Each flank of a silver helium hull has to show at least 0.8 m² of the team's blue, and the hull can spare only 50 g a side for it. The hull's round part has a radius of 445.5 mm and is 1,220 mm long; measured round it from the belly seam at 0°, a filling valve's flange reaches up to 44°, a name panel of 760 × 280 mm will be stuck on from 69° to 105°, and the upper seam's upright fin stands at 180°. It flies indoors at 20 to 30 °C, carries no load, and four are needed a year.

Mass decides this piece. Polyester film of 0.025 mm weighs about 35 g/m², so the sheet can be generous and still stay light.

It is 1,200 mm long, which leaves 10 mm of round hull at each end, so it never has to follow the double curve of the tapered ends. It runs from 50° to 179°. The lower edge clears the valve's flange by about 47 mm, and the upper edge stops about 8 mm short of the seam's fin. That is 1,003 mm round the flank, 1.2 m² and 42 g, and 0.99 m² still shows round the name panel. Film of 0.05 mm would weigh 84 g and break the limit.

The blank is a plain rectangle, cut flat by laser. A cylinder unrolls without stretch, so the sheet takes its curve from the hull and needs no forming. It is held by transfer tape round its edges only, since adhesive over the whole face would add more mass.

CAD program (build123d, mm):

```python
"""Banner. Blue film from the upper seam down each flank."""

import math
from build123d import *

HULL_R = 445.5
GLUE = 0.05  # thickness of the transfer tape, 12 mm wide, that holds the banner round its edges only
BANNER_L, BANNER_FROM, BANNER_TO, BANNER_T = 1200, 50, 179, 0.025


def on_hull(radius, angle):
    """(y, z) of a point on the starboard side, from the hull's axis."""
    return -radius * math.sin(math.radians(angle)), -radius * math.cos(math.radians(angle))


def wrapped_sheet(length, radius, thickness, start, end):
    """A sheet that lies round the hull's axis from one angle to another."""
    radii = (radius, radius + thickness)
    with BuildPart() as sheet:
        with BuildSketch(Plane.YZ):
            with BuildLine():
                for r in radii:
                    ThreePointArc(on_hull(r, start), on_hull(r, (start + end) / 2), on_hull(r, end))
                for angle in (start, end):
                    Line(*(on_hull(r, angle) for r in radii))
            make_face()
        extrude(amount=length / 2, both=True)
    return sheet.part


BANNER = (BANNER_L, HULL_R + GLUE, BANNER_T, BANNER_FROM, BANNER_TO)

result = wrapped_sheet(*BANNER)
```
